- Turns a tap switch's rotor under oil from a hand-turned handle above a transformer's cover, without leaking. 400 a year.
- Heights are from the cover's top face.
- Bearing: a plain 16 mm bore in a moulded neck, from -17 to 28 mm. Its top 2 mm widen to 17.4 mm, to lead seals in from above.
- Rotor below: a socket 14 mm across with one flat 5 mm from the axis, from -17.3 down to -31.3 mm. Its floor is a 5 mm web with a 6.6 mm hole.
- Handle above: the same bore and flat. It rests at 31 mm, is 29 mm high, and must rise 7 mm to a washer that stops it.
- Rotor and handle must each fit one way only.
- Torque by hand: up to 3.5 N m, through ±36°.
- Oil at 0.35 bar and up to 105 °C below; damp air above.

One side sits in oil and the other in damp air, so the shaft is stainless 304, turned from bar, with the flats milled.

The journal is 15.9 mm, with 0.1 mm of play in the bore. Two grooves 12 mm across take O-rings of 2.5 mm cord, squeezed by a fifth; the second backs up the first. A cone at the journal's lower end lets them slide on from below. At the flat a square step of 2 mm stands under the cone and could nick them, so they go on over a thin sleeve that covers the flat and its step.

A collar 22 mm across and 3 mm thick rests on the neck and carries the handle at 31 mm. Both ends are 13.95 mm round with one flat on the same side, which sets rotor and handle to each other. The top reaches 67 mm, just where the washer must stop the handle.

Each end has an M6 thread for the screw that holds the rotor or the washer. At 3.5 N m the stress stays near 11 MPa, at the grooves as at the drilled ends.

CAD program (FreeCAD, mm):

```python
"""Switch shaft."""

import FreeCAD as App
import Part
from FreeCAD import Vector

SWITCH_NECK_TOP = 28
SWITCH_BORE = 16
SWITCH_ROOF = -17
ROTOR_TOP = SWITCH_ROOF - 0.3
SHAFT_END, SHAFT_FLAT, FLAT_PLAY, SHAFT_PLAY, SHAFT_FOOT_L, SHAFT_COLLAR, SHAFT_COLLAR_H = 14, 5, 0.05, 0.1, 14, 22, 3
SHAFT_TAP, SHAFT_DRILL = 17, 21  # depths of the M6 in each end
O_RING_BORE = 12
O_RING_GROOVE = 3.2
O_RING_Z = (2, 16)
LEAD_IN_L = 2
HANDLE_Z = SWITCH_NECK_TOP + SHAFT_COLLAR_H
HANDLE_T = 29
HANDLE_LIFT = 7
SHAFT_TOP = HANDLE_Z + HANDLE_T + HANDLE_LIFT


def ring(outside, bore, height, z):
    outer = Part.makeCylinder(outside / 2, height, Vector(0, 0, z))
    return outer.cut(Part.makeCylinder(bore / 2, height, Vector(0, 0, z)))


def shaft_end(play, z, height, tip):
    """One of the shaft's ends, chamfered at the tip: round, with one flat on the same side, so that rotor and handle each go on one way only."""
    s = Part.makeCylinder((SHAFT_END - play) / 2, height, Vector(0, 0, z))
    rim = [e for e in s.Edges if isinstance(e.Curve, Part.Circle) and abs(e.CenterOfMass.z - tip) < 0.01]
    s = s.makeChamfer(0.5, rim)
    flat = Part.makeBox(SHAFT_END, 2 * SHAFT_END, height + 2, Vector(SHAFT_FLAT - play / 2, -SHAFT_END, z - 1))
    return s.cut(flat)


foot, end, journal = ROTOR_TOP - SHAFT_FOOT_L, (SHAFT_END - FLAT_PLAY) / 2, (SWITCH_BORE - SHAFT_PLAY) / 2
journal_z = ROTOR_TOP + 1.5 * LEAD_IN_L

p = shaft_end(FLAT_PLAY, foot, SHAFT_FOOT_L, foot)
p = p.multiFuse([
    Part.makeCone(end, journal, journal_z - ROTOR_TOP, Vector(0, 0, ROTOR_TOP)),
    Part.makeCylinder(journal, SWITCH_NECK_TOP - journal_z, Vector(0, 0, journal_z)),
    Part.makeCylinder(SHAFT_COLLAR / 2, SHAFT_COLLAR_H, Vector(0, 0, SWITCH_NECK_TOP)),
    shaft_end(FLAT_PLAY, HANDLE_Z, SHAFT_TOP - HANDLE_Z, SHAFT_TOP),
]).removeSplitter()

for z in O_RING_Z:
    p = p.cut(ring(SWITCH_BORE, O_RING_BORE, O_RING_GROOVE, z - O_RING_GROOVE / 2))

for z in (foot, SHAFT_TOP):
    p = p.cut(Part.makeCylinder(6 / 2, 2 * SHAFT_TAP, Vector(0, 0, z - SHAFT_TAP)))
    p = p.cut(Part.makeCylinder(5 / 2, 2 * SHAFT_DRILL, Vector(0, 0, z - SHAFT_DRILL)))

result = p.removeSplitter()
Part.show(result)
```
